Driven by an 18-tooth pinion, this wheel turns a rotary table at a fifth of the pinion's speed, up to 200 rpm, with 20 N m rated and 40 N m peak, in grease and in both directions. The pinion has normal module 0.8, a 20 degree pressure angle and a right-hand helix of 21.7 degrees, and stands 46.5 mm from the table axis, its 10 mm wide teeth starting 0.5 mm below the wheel's underside, which is the datum. The table ring, 70 mm outside and 53 mm inside, has its lower end 5 mm up, chamfered 0.5 mm outside, with M3 threads at six places, 60 degrees apart, and 3 mm pin holes at two, opposite each other and midway between threads, all on a 64 mm circle; the housing leaves an 80 mm pocket, a floor 0.5 mm below, and a 50 mm boss in the middle up to 4 mm. Yearly need: 1,200.

A ratio of 5:1 makes it 90 teeth, left-handed, on a 77.5 mm pitch circle. The tips reach 79.1 mm, inside the 80 mm pocket. At 9 mm wide, the wheel stays within the pinion's teeth at both ends.

Quenching would distort so thin a wheel after cutting. I therefore use 31CrMoV9 bought tempered: turned from tube, drilled, finish-hobbed on its seat, then nitrided. The seat is ground last, because the wheel grows slightly in nitriding.

That seat is 69.99 mm across and 4 mm deep. It grips the table ring with 0.01 mm of interference, so the teeth run true to the table. Below it a 5 mm web carries six counterbored M3 holes, with the heads sunk 3.3 mm so that nothing meets the floor. Two 3 mm holes take spring pins, which carry the 40 / 0.032 = 1,250 N of peak load if the screws slip. The 53 mm bore clears the boss by 1.5 mm.

CAD program (build123d, mm):

```python
"""Ring gear. Sits on the lower end of the output ring."""

import math
from build123d import *

EDGE = 0.3  # broken edges and the mouths of holes
ROOT = 0.5  # radius in the inside corners of hardened pieces
CLEARANCE = {2.5: 2.7, 3: 3.4, 4: 4.5}
COUNTERBORE = {3: 6, 4: 7.5}
CENTRES = 46.5  # output axis to input axis
RING_D = 70
RING_Z = 10  # its underside; this and GEAR_Z are heights above the housing's mounting face
HEAD_POCKET = 3.3  # depth for an M3 head
MODULE, PRESSURE_ANGLE, PINION_TEETH, GEAR_TEETH = 0.8, 20, 18, 90
BACKLASH = 0.03  # off the thickness of the teeth, on this wheel and on the pinion
GEAR_Z, GEAR_W, GEAR_BORE = 5, 9, 53
GEAR_CIRCLE = 64  # of the threads and pin holes in the table ring
GEAR_M = 3
GEAR_SCREWS = 6
GEAR_PIN_D = 3
GEAR_TIGHT = 0.01  # a light press, ground to suit its ring, so that the teeth run true; screws and pins hold the gear
GEAR_WEB = RING_Z - GEAR_Z
GEAR_SEAT_D = RING_D - GEAR_TIGHT  # the fit is in the bore, since the ring's diameter is the buyer's pilot
RATIO = GEAR_TEETH / PINION_TEETH
HELIX = math.degrees(math.acos(MODULE * (PINION_TEETH + GEAR_TEETH) / (2 * CENTRES)))  # pinion right-handed, wheel left-handed
PINION_PITCH_D = 2 * CENTRES / (1 + RATIO)
GEAR_PITCH_D = RATIO * PINION_PITCH_D
SEAM = 0.2  # broken edges at the mouths of the screw heads' pockets
DOWN = (Align.CENTER, Align.CENTER, Align.MAX)


def polar(radius, angle):
    return radius * math.cos(math.radians(angle)), radius * math.sin(math.radians(angle))


GEAR_HOLES = [polar(GEAR_CIRCLE / 2, k * 360 / GEAR_SCREWS) for k in range(GEAR_SCREWS)]
GEAR_PINS = [(0, s * GEAR_CIRCLE / 2) for s in (1, -1)]


def from_below(points, z):
    return [Location((x, y, z), (180, 0, 0)) for x, y in points]


def plain_hole(d, depth, mouth=EDGE):
    """A flat-bottomed hole with a chamfered mouth, down from each current location."""
    Cylinder(d / 2, depth, align=DOWN, mode=Mode.SUBTRACT)
    if mouth:
        Cone(d / 2, d / 2 + mouth, mouth, align=DOWN, mode=Mode.SUBTRACT)


def screw_hole(m, head_depth, depth):
    plain_hole(COUNTERBORE[m], head_depth, mouth=SEAM)
    plain_hole(CLEARANCE[m], depth, mouth=0)


def half_section(points):
    """The face that a turned piece is revolved from; points are (radius, height), with a third size where the corner is rounded."""
    with BuildSketch(Plane.XZ) as section:
        with BuildLine():
            Polyline(*[p[:2] for p in points], close=True)
        make_face()
        for r, z, corner in (p for p in points if len(p) == 3):
            fillet(section.vertices().sort_by_distance((r, z, 0))[0], corner)
    return section.sketch


def helical_teeth(teeth, pitch_d, width, hand):
    """An involute wheel from z = 0, where one tooth is centred on +X."""
    helix, pitch = math.radians(HELIX), pitch_d / 2
    pressure = math.atan(math.tan(math.radians(PRESSURE_ANGLE)) / math.cos(helix))
    base, root, tip = pitch * math.cos(pressure), pitch - 1.25 * MODULE, pitch + MODULE

    def flank(r, side):
        roll = math.acos(min(base / r, 1))
        half = math.pi / (2 * teeth) - BACKLASH / pitch_d + math.tan(pressure) - pressure - math.tan(roll) + roll
        return polar(r, side * math.degrees(half))

    start = max(base, root)
    radii = [start + (tip - start) * (k / 5) ** 1.5 for k in range(6)]
    with BuildLine() as tooth:
        for side in (-1, 1):
            Spline(*[flank(r, side) for r in radii])
            if root < base:
                Line(flank(root, side), flank(base, side))
        ThreePointArc(flank(tip, -1), (tip, 0), flank(tip, 1))
        ThreePointArc(flank(root, 1), polar(root, 180 / teeth), Vector(flank(root, -1)).rotate(Axis.Z, 360 / teeth))
    with BuildSketch() as outline:
        make_face([edge.rotate(Axis.Z, k * 360 / teeth) for k in range(teeth) for edge in tooth.edges()])
    return Solid.extrude_linear_with_rotation(outline.face(), (0, 0, 0), (0, 0, width), hand * math.degrees(width * math.tan(helix) / pitch))


bore, seat = GEAR_BORE / 2, GEAR_SEAT_D / 2
with BuildPart() as gear:
    add(helical_teeth(GEAR_TEETH, GEAR_PITCH_D, GEAR_W, -1))
    revolve(half_section([
        (0, 0), (bore + EDGE, 0), (bore, EDGE), (bore, GEAR_WEB), (seat, GEAR_WEB, ROOT), (seat, GEAR_W - EDGE), (seat + EDGE, GEAR_W), (0, GEAR_W),
    ]), Axis.Z, mode=Mode.SUBTRACT)
    with Locations(*from_below(GEAR_HOLES, 0)):
        screw_hole(GEAR_M, HEAD_POCKET, GEAR_WEB)
    with Locations(*from_below(GEAR_PINS, 0)):
        plain_hole(GEAR_PIN_D, GEAR_WEB)

result = gear.part
```
